We need a plug for the tail end of a 20 mm air cylinder, 50,000 a year. Measure from the inner face of the circlip that holds it (18.2 mm inside diameter), positive into the bore. The bore is 21.05 mm wide up to 0.6, tapers to 20 mm at 2.1, then runs straight to 4.5, where a relief for the air inlet begins.

The plug must seal at 0.15 to 0.7 MPa and survive 1.05 MPa. In work the piston comes no lower than 8.2 mm. At assembly, before the rod is linked up, it can come down onto the plug, and its 8.5 mm screw head, standing 2.2 mm proud, comes first. The air inlet, a 1.2 mm hole centred at 6.4, must stay open.

Every working face is round, so this is a turned part in 6061-T6, anodised. At proof the air pushes it onto the circlip with 314 mm² x 1.05 MPa = 330 N.

The flange is 20.9 mm and the plug 19.9 mm, joined by a cone that follows the bore's taper. If the cover is pushed too far at assembly, the cone stops it about 0.2 mm past its place.

The straight bore between 2.1 and 4.5 is the only place for a seal. The groove fills 2.1 to 4.0 and takes a 17.5 x 1.5 O-ring, squeezed from 1.5 to 1.25 mm.

The cover ends at 5.2 mm, below the air inlet. A stepped pocket, 15.4 mm wide above and 11 mm below, 3.2 mm deep in all, swallows the screw head, so the piston lands on the rim. The floor left is 2 mm; taken as a 2 mm disc on the circlip, it sees about 27 MPa at proof.

The model, in CadQuery:

```python
"""Rear cover."""

import cadquery as cq

LEAD_IN = 0.3
EDGE = 0.2
BORE_D = 20
RECESS_D = 21
COVER_PLAY, COVER_FLANGE, COVER_RIM, COVER_H, COVER_LIP_D = 0.1, 0.6, 4.8, 5.2, 17
COVER_CONE = 1.4  # it stops the cover in the bore's lead-in, 0.2 past its place on the circlip
COVER_POCKETS = [(15.4, 3.4), (11, 2)]  # diameter and floor
COVER_RING_D, COVER_CORD, COVER_GROOVE_Z, COVER_GROOVE_W = 17.5, 1.5, 2.1, 1.9  # the groove lies wholly past the bore's lead-in


def turned(outline):
    """A solid of revolution about Z from (diameter, z) corners."""
    return (
        cq.Workplane("XZ")
        .polyline([(d / 2, z) for d, z in outline])
        .close()
        .revolve(360, (0, 0, 0), (0, 1, 0))
    )


FLANGE_D, PLUG_D = RECESS_D - COVER_PLAY, BORE_D - COVER_PLAY
COVER_OUTLINE = [(FLANGE_D - 2 * EDGE, 0), (FLANGE_D, EDGE), (FLANGE_D, COVER_FLANGE), (PLUG_D, COVER_FLANGE + COVER_CONE), (PLUG_D, COVER_RIM - LEAD_IN),
                 (PLUG_D - 2 * LEAD_IN, COVER_RIM), (COVER_LIP_D + 2 * (COVER_H - COVER_RIM), COVER_RIM), (COVER_LIP_D, COVER_H)]

disc = turned([(0, 0), *COVER_OUTLINE, (0, COVER_H)])
groove = turned([
    (COVER_RING_D, COVER_GROOVE_Z),
    (COVER_RING_D + 2 * COVER_CORD, COVER_GROOVE_Z),
    (COVER_RING_D + 2 * COVER_CORD, COVER_GROOVE_Z + COVER_GROOVE_W),
    (COVER_RING_D, COVER_GROOVE_Z + COVER_GROOVE_W),
])
cover = disc.cut(groove)
for d, floor in COVER_POCKETS:
    cover = cover.cut(cq.Workplane("XY", origin=(0, 0, floor)).circle(d / 2).extrude(COVER_H - floor))

result = cover
```
